A drone's arm folds level at mid-length. This part ends the fixed half of the arm; 480 a year.

Datum: middle of the joint face, x outward, z up.
- Carbon tube, 35 mm outside, ending at x = -12, with a sleeved cross-hole for an upright 4 mm bolt at x = -22. It must not turn or slip.
- Upright 8 mm hinge pin at (0, -21). The moving half's knuckle, 21.8 mm high over its bushes and centred on z = 0, turns there through 153 degrees and must then be stopped by its flat flank, which lies at y = -27 when the arm is open. The pin's 12 mm head comes from above and rests on the upper bush; springs below pull it down with 2 kN.
- Upright 4 mm latch pin at (-7, 26), in a lever whose cheeks stand 15 mm apart.
- Cables need a liner 24.8 mm across through the joint.

Closed, the latch pulls its pin outward with 2.5 kN, or 2.8 kN in a hard landing. Bending in the upright plane is 57 N m in flight and 170 N m in that landing. Outdoor use.

Tube seat, pivot, latch lug and joint face must agree closely, so I mill them from one piece of 7075-T6 and anodise it.

The sleeve is 71 mm long and 39 mm across, bored 35.05 mm. A 1.5 mm slit and two M3 screws close it on the tube, and the cross-bolt fixes the angle. The bore narrows to 25 mm for the liner.

The fork is 22.2 mm high inside, 0.4 mm more than the knuckle with its bushes. Its upper ear is bored 12 mm, so the pin's head passes through it and presses on the bush instead. The edge of the fork's floor stops the folded arm.

The joint face is relieved by 0.5 mm except for pads at top and bottom, which stand as far apart as the face allows to resist upright bending. The latch lug is 14.6 mm high, to fit between the cheeks. Beside its hole it has about 100 mm², so 2.8 kN makes 28 MPa of shear.

CAD program (FreeCAD, mm):

```python
"""Inner hinge half."""

import FreeCAD as App
import Part
from FreeCAD import Vector
from math import acos, atan2, cos, degrees, hypot, radians, sin, sqrt, tan

PIVOT_Y = -21
FOLD_MOST = 153
RUNNING = 0.05
LEAD_IN = 0.5
TUBE_D = 35
SEAT_D = TUBE_D + RUNNING
SLEEVE_D = 39
FITTED_HOLE = 4.1  # for the cross-bolt, which clocks the tube within 0.6 degrees
DOWEL_D = 4
SPOT_D, SPOT_Z = 9, 18.8
CLEAR = {3: 3.4, 4: 4.5, 5: 5.5}
HINGE_LENGTH = 71
COLLAR_LENGTH = 15
TUBE_STOP = 12
CABLE_BORE = 25
CROSS_BOLT_X = 22
FACE_PAD_YS, FACE_PAD_Z, FACE_RELIEF, HINGE_CORNER = (-12, -1), 14, 0.5, 3.2
KNUCKLE_R = 8
KNUCKLE_H = 19.8
FLANK_OUT = 6
PIVOT_D = 8
BUSH_FLANGE = 1
FORK_PLAY = 0.4
BUSH_FACE = KNUCKLE_H / 2 + BUSH_FLANGE
FORK_ZS = (-BUSH_FACE, BUSH_FACE + FORK_PLAY)
PIVOT_HEAD_D = 12
FOLD_STOP = (FLANK_OUT / cos(radians(180 - FOLD_MOST)) + PIVOT_Y + SLEEVE_D / 2) / tan(radians(180 - FOLD_MOST))
EAR_LENGTH, EAR_OUT, EAR_H, EAR_FILLET, EAR_SCREW_OUT = 21, 26.5, 13, 3.5, 22.7
EAR_SCREW_XS, EAR_SPOT_D = (55.5, 66), 6
SLIT_W, SLIT_SAW_D, SLIT_SAW_OUT, SLIT_RUN = 1.5, 50, 39, 22
LEVER_PIN = (-7, 26)
LUG_R, LUG_H = 5.5, 14.6
YZ = App.Placement(Vector(0, 0, 0), App.Rotation(Vector(1, 1, 1), 120))  # x to y, y to z, z to x


def polar(r, angle):
    return r * cos(radians(angle)), r * sin(radians(angle))


def touching(point, centre, r, side):
    """Where a line from point touches the circle; side 1 leaves the circle on its left."""
    dx, dy = point[0] - centre[0], point[1] - centre[1]
    x, y = polar(r, degrees(atan2(dy, dx) + side * acos(r / hypot(dx, dy))))
    return centre[0] + x, centre[1] + y


def prism(points, bottom, top, over=None):
    """The outline through the points, from bottom to top; with over, an arc through it closes the outline."""
    corners = [Vector(x, y, bottom) for x, y in points]
    if over:
        closing = Part.Arc(corners[-1], Vector(over[0], over[1], bottom), corners[0]).toShape()
    else:
        closing = Part.makeLine(corners[-1], corners[0])
    wire = Part.Wire(Part.makePolygon(corners).Edges + [closing])
    return Part.Face(wire).extrude(Vector(0, 0, top - bottom))


def ear_section():
    """The clamp ear with its fillets to the sleeve, from the sleeve's axis out along -x."""
    r = SLEEVE_D / 2
    y = EAR_H / 2 + EAR_FILLET
    x = -sqrt((r + EAR_FILLET) ** 2 - y ** 2)
    centre = Vector(x, y, 0)
    foot = centre * (r / (r + EAR_FILLET))
    end = Vector(x, EAR_H / 2, 0)
    middle = centre + (foot + end - centre * 2).normalize() * EAR_FILLET
    low_foot, low_middle, low_end = [Vector(v.x, -v.y, 0) for v in (foot, middle, end)]
    edges = Part.makePolygon([low_foot, Vector(0, 0, 0), foot]).Edges
    edges.append(Part.Arc(foot, middle, end).toShape())
    edges += Part.makePolygon([end, Vector(-EAR_OUT, EAR_H / 2, 0), Vector(-EAR_OUT, -EAR_H / 2, 0), low_end]).Edges
    edges.append(Part.Arc(low_end, low_middle, low_foot).toShape())
    return Part.Face(Part.Wire(edges))


def hinge_sleeve():
    """What both halves share: the slit sleeve, here running from the end face along -x."""
    tube = Part.makeCylinder(SLEEVE_D / 2, HINGE_LENGTH, Vector(0, 0, -HINGE_LENGTH))
    ear = ear_section().extrude(Vector(0, 0, EAR_LENGTH)).translated(Vector(0, 0, -HINGE_LENGTH))
    return tube.fuse(ear).removeSplitter().transformed(YZ.toMatrix())


def hinge_cuts():
    """Bores, slit, cross-bolt hole and clamp screw holes of a hinge half."""
    seat_end = HINGE_LENGTH - LEAD_IN
    cable = Part.makeCylinder(CABLE_BORE / 2, TUBE_STOP + 1, Vector(0, 0, -TUBE_STOP))
    seat = Part.makeCylinder(SEAT_D / 2, seat_end - TUBE_STOP, Vector(0, 0, -seat_end))
    lead_in = Part.makeCone(SEAT_D / 2 + 2 * LEAD_IN, SEAT_D / 2, 2 * LEAD_IN, Vector(0, 0, -seat_end - 2 * LEAD_IN))
    cuts = [cable.fuse(seat).fuse(lead_in).transformed(YZ.toMatrix())]

    slit_x = -HINGE_LENGTH + SLIT_RUN
    saw = Part.makeCylinder(SLIT_SAW_D / 2, SLIT_W, Vector(slit_x, -SLIT_SAW_OUT, -SLIT_W / 2))
    run = Part.makeBox(2 * SLIT_RUN, SLIT_SAW_D, SLIT_W,
                       Vector(slit_x - 2 * SLIT_RUN, -SLIT_SAW_OUT - SLIT_SAW_D / 2, -SLIT_W / 2))
    cuts.append(saw.fuse(run).removeSplitter())

    cuts.append(Part.makeCylinder(FITTED_HOLE / 2, 50, Vector(-CROSS_BOLT_X, 0, -25)))
    for z in (SPOT_Z, -SPOT_Z - 5):
        cuts.append(Part.makeCylinder(SPOT_D / 2, 5, Vector(-CROSS_BOLT_X, 0, z)))
    for x in EAR_SCREW_XS:
        cuts.append(Part.makeCylinder(CLEAR[3] / 2, 10, Vector(-x, -EAR_SCREW_OUT, 0)))
        cuts.append(Part.makeCylinder(1.5, 10, Vector(-x, -EAR_SCREW_OUT, -10)))
        cuts.append(Part.makeCylinder(EAR_SPOT_D / 2, 15, Vector(-x, -EAR_SCREW_OUT, EAR_H / 2)))
    return cuts


r = SLEEVE_D / 2
half = hinge_sleeve()

# collar and knuckle
collar = prism(
    [(0, PIVOT_Y + KNUCKLE_R), (0, 0), (-COLLAR_LENGTH, 0), (-COLLAR_LENGTH, -r - 3),
     (-COLLAR_LENGTH + 6, PIVOT_Y - KNUCKLE_R), (0, PIVOT_Y - KNUCKLE_R)],
    -r, r, over=(KNUCKLE_R, PIVOT_Y))
half = half.fuse(collar).removeSplitter()

# fork; the edge of its floor stops the folded arm
fork = prism([(10, 0), (-FOLD_STOP, 0), (-FOLD_STOP, -r), (-20, -r), (-20, -40), (10, -40)], *FORK_ZS)
half = half.cut(fork)

# lug for the lever
back, front = (-COLLAR_LENGTH, r + 2.5), (0, r)
lug = prism(
    [touching(back, LEVER_PIN, LUG_R, -1), back, (-COLLAR_LENGTH, 15), (0, 15), front,
     touching(front, LEVER_PIN, LUG_R, 1)],
    -LUG_H / 2, LUG_H / 2, over=(LEVER_PIN[0], LEVER_PIN[1] + LUG_R))
half = half.fuse(lug).removeSplitter()

# relief of the end face, which leaves the two pads
pocket = Part.makeBox(FACE_RELIEF, SLEEVE_D, 2 * FACE_PAD_Z, Vector(-FACE_RELIEF, FACE_PAD_YS[0], -FACE_PAD_Z))
pocket = pocket.makeFillet(HINGE_CORNER, [e for e in pocket.Edges if abs(e.BoundBox.XLength - FACE_RELIEF) < 0.01])
step = Part.makeBox(FACE_RELIEF, SLEEVE_D, 2 * SLEEVE_D, Vector(-FACE_RELIEF, FACE_PAD_YS[1], -SLEEVE_D))
half = half.cut(pocket.fuse(step).removeSplitter())

for tool in hinge_cuts():
    half = half.cut(tool)
half = half.cut(Part.makeCylinder(PIVOT_D / 2, 50, Vector(0, PIVOT_Y, -25)))
half = half.cut(Part.makeCylinder(PIVOT_HEAD_D / 2, 25, Vector(0, PIVOT_Y, 0)))
half = half.cut(Part.makeCylinder((DOWEL_D + RUNNING) / 2, 50, Vector(LEVER_PIN[0], LEVER_PIN[1], -25)))

result = half.removeSplitter()
Part.show(result)
```
